A robot's forearm rolls about its own length. This part carries it on the roll drive's output, and the wrist's cables pass through the middle. Heights are from the drive's output face.

- Drive: output 76 mm across, pilot 44 mm, eight M5 on 60 mm, one 4 mm pin on the same circle.
- A pressed seal ring needs a 92.08 mm seat from 0 to 13 mm.
- The drive's fixed rim, 184 mm across, ends at 12 mm.
- Forearm: face at 25 mm, bore 96 mm, four M6 at ±22 by ±66 mm, one 5 mm dowel 62 mm off axis.
- A cable sleeve needs a 25 mm bore; its flange, 45 mm across, seats at 17 mm and is held by two M3 on 36 mm. A cable clamp is held by two M4 at ±31 mm.
- Torque 70 N m; bending up to 400 N m.
- A 3 mm pin, put in from outside, marks the roll's zero.
- Needed: 20 a year.

Everything here is round about one axis, and the forearm must run true to the drive. So I turn the part from 6061 bar, then drill it from both ends.

The seal ring's seat is also the neck. Past it the shaft widens to a flange 160 mm across and 12 mm thick, which starts 1 mm clear of the fixed rim. That thickness gives the forearm's M6 screws full threads, and a 3 mm spigot centres the forearm.

The M5 screws go in from the forearm side. Their heads sit in counterbores 11 mm deep, so they stay below the face and still clamp 17 mm of metal. If 400 N m tips the shaft about the edge of the drive's output, the most loaded M5 sees about 1.8 kN, well within its preload. A recess round the bore takes the cable sleeve's flange. A 3 mm hole in the rim takes the pin that marks the axis's zero.

CAD program (CadQuery, mm):

```python
"""Hollow shaft of the roll axis, J4. z = 0 is the seat of the drive's flange; the drive's output face, from which the brief counts, is at z = 21."""

import cadquery as cq

PITCH = {3: 0.5, 4: 0.7, 5: 0.8, 6: 1, 8: 1.25, 10: 1.5, 12: 1.75, 16: 2, 24: 3}
CLEAR = {3: 3.4, 4: 4.5, 5: 5.5, 6: 6.6, 8: 9, 10: 11, 16: 17.5}
SINK = {3: 6, 4: 8, 5: 10, 6: 11, 8: 14, 10: 18, 16: 28}
LEAD_IN = 0.8  # chamfer of every seat and spigot
SLIP = 0.04  # what a spigot is under its seat
TIGHT = 0.02  # what a dowel is pressed by

ENTRY_SCREWS = [(0, -31), (0, 31)]
ENTRY_THREAD = 7.5

# the J4 reducer
OUT_Z, OUT_PILOT, OUT_PCD, OUT_SCREW, OUT_DOWEL = 21, 44, 60, 5, 4
BOLTS = 8  # on each flange and output
PILOT = 3  # length of a link's pilot

# the J4 drive
RIM_TO = 33
HUB = 100  # over the wear ring of the next link, on which the seal runs
HUB_T = 17
SLEEVE = 23
SLEEVE_FLANGE = 11
LINK_GAP = 1
WEAR_WALL, WEAR_TIGHT = 4, 0.08  # the wear rings are warmed and pressed on

SHAFT_FACE, SHAFT_R, SHAFT_SPIGOT = 46, 80, 96  # the face is at this height of the J4 reducer
ROOT_DOWEL = [(62, 0)]


def top(z):
    """The face at z that looks up."""
    return cq.Workplane("XY", origin=(0, 0, z))


def under(z):
    """The face at z that looks the other way; its y is reversed."""
    return cq.Workplane(cq.Plane((0, 0, z), (1, 0, 0), (0, 0, -1)))


def tap(body, face, spots, size, depth):
    """A blind thread has its core drilled three pitches deeper."""
    pitch = PITCH[size]
    body = body.copyWorkplane(face).pushPoints(spots).hole(size, depth)
    return body.copyWorkplane(face).pushPoints(spots).hole(size - pitch, depth + 3 * pitch)


bore = SLEEVE / 2 + 1
recess = bore + SLEEVE_FLANGE - 0.5
collar = OUT_Z + HUB_T
pilot = (OUT_PILOT - SLIP) / 2
seat = (HUB - 2 * WEAR_WALL + WEAR_TIGHT) / 2
spigot = (SHAFT_SPIGOT - SLIP) / 2
end, back, crown = OUT_Z - PILOT, RIM_TO + LINK_GAP, SHAFT_FACE + PILOT

# The turned outline (r, z), with its outside corners chamfered
outline = [
    (bore, end + LEAD_IN),
    (bore + LEAD_IN, end),
    (pilot - LEAD_IN, end),
    (pilot, end + LEAD_IN),
    (pilot, OUT_Z),
    (seat - LEAD_IN, OUT_Z),
    (seat, OUT_Z + LEAD_IN),
    (seat, back),
    (SHAFT_R - LEAD_IN, back),
    (SHAFT_R, back + LEAD_IN),
    (SHAFT_R, SHAFT_FACE - LEAD_IN),
    (SHAFT_R - LEAD_IN, SHAFT_FACE),
    (spigot, SHAFT_FACE),
    (spigot, crown - LEAD_IN),
    (spigot - LEAD_IN, crown),
    (recess + LEAD_IN, crown),
    (recess, crown - LEAD_IN),
    (recess, collar),
    (bore + LEAD_IN, collar),
    (bore, collar - LEAD_IN),
]
shaft = cq.Workplane("XZ").polyline(outline).close().revolve(360, (0, 0, 0), (0, 1, 0))

# Screws and dowel of the drive's output
shaft = (
    shaft.copyWorkplane(top(crown))
    .polarArray(OUT_PCD / 2, 180 / BOLTS, 360, BOLTS)
    .cboreHole(CLEAR[OUT_SCREW], SINK[OUT_SCREW], crown - collar)
)
shaft = shaft.copyWorkplane(under(OUT_Z)).pushPoints([(OUT_PCD / 2, 0)]).hole(OUT_DOWEL - TIGHT, OUT_DOWEL)

# Screws and dowel of the next link's root
shaft = shaft.copyWorkplane(top(SHAFT_FACE)).rarray(44, 132, 2, 2).hole(6)
shaft = shaft.copyWorkplane(top(SHAFT_FACE)).pushPoints(ROOT_DOWEL).hole(5 - TIGHT, 5)

# Threads for the sleeve and the cable entry
sleeve_r = (SLEEVE + SLEEVE_FLANGE + 2) / 2
shaft = tap(shaft, top(collar), [(sleeve_r, 0), (-sleeve_r, 0)], 3, 8)
shaft = tap(shaft, top(crown), ENTRY_SCREWS, 4, ENTRY_THREAD)

# Each axis has a zero hole in both its links. Pins in the two stand in line at its zero, which finds the motor's turn; the encoder gives the rest
zero_face = cq.Workplane("YZ", origin=(SHAFT_R, 0, SHAFT_FACE - 6))
result = shaft.copyWorkplane(zero_face).pushPoints([(0, 0)]).hole(3, 4)
```
